A finger lever on a pipetting robot's arm must shift the pipette holder 2.25 mm to either side of its middle position, with a quarter turn each way, and this shaft links the two. It turns in an 8 mm hole through a 10 mm arm plate, whose holder side has a recess 11.3 mm across and 2 mm deep. The holder, 0.5 mm beyond that face, has an upright slot 6 mm wide and 4.5 mm deep, whose end stops the motion. On the other side, 0.3 mm off the plate, the lever has a blind 8 mm hole 7 mm deep, crossed by a 2.5 mm pin 4 mm in, which lies level, along the holder's shift, when the lever is in its middle position. Fingers can apply 0.3 N m against the stop. Lost motion should stay under 0.1 mm; 400 a year.

The shift fixes the throw at 2.25 mm. The part is turned from 303 stainless, which cuts cleanly and stands wiping, and the off-centre crank is then milled.

The journal is 7.97 mm in its 8 mm hole and the crank 5.96 mm in its 6 mm slot, so the clearances add up to 0.07 mm. Between them a collar, 11 mm across and 2 mm thick, fills the recess and stops the shaft from being pulled through. The crank's far side lies 5.23 mm from the axis, just inside the collar's edge, so it can be milled from the same bar.

The crank is 4.5 mm long: it crosses the gap, engages 4 mm and stays 0.5 mm off the slot's floor. At the stop, 300 N mm over 2.25 mm puts 133 N on it, or about 16 MPa in bending.

The journal end is chamfered for entry, and its cross hole is reamed for a press-fit pin.

The model, in FreeCAD:

```python
"""Eccentric."""

import FreeCAD as App
import Part
from FreeCAD import Vector

ARM_X = (-31, -21)
BEVEL = 0.5
THROW, JOURNAL_D, COLLAR_D, COLLAR_T, CRANK_D, CRANK_L, STUB_L, CROSS_PIN_X = 2.25, 8, 11, 2, 6, 4.5, 14.8, -35.3
JOURNAL_PLAY = 0.03
CROSS_PIN = 2.5
PRESS = 0.01
AFT = Vector(0, 1, 0)


def rod(d, z0, z1, x=0):
    return Part.makeCylinder(d / 2, z1 - z0, Vector(x, 0, z0))


journal = rod(JOURNAL_D - JOURNAL_PLAY, -STUB_L, 0)
rim = [e for e in journal.Edges if abs(e.CenterOfMass.z + STUB_L) < 1e-6]
journal = journal.makeChamfer(BEVEL, rim)
collar = rod(COLLAR_D, 0, COLLAR_T)
crank = rod(CRANK_D - 0.04, COLLAR_T, COLLAR_T + CRANK_L, THROW)
eccentric = journal.multiFuse([collar, crank])

cross_pin = Part.makeCylinder(
    (CROSS_PIN - PRESS) / 2,
    JOURNAL_D,
    Vector(0, -JOURNAL_D / 2, CROSS_PIN_X - ARM_X[1] + COLLAR_T),
    AFT,
)
eccentric = eccentric.cut(cross_pin).removeSplitter()

result = eccentric
Part.show(result)
```
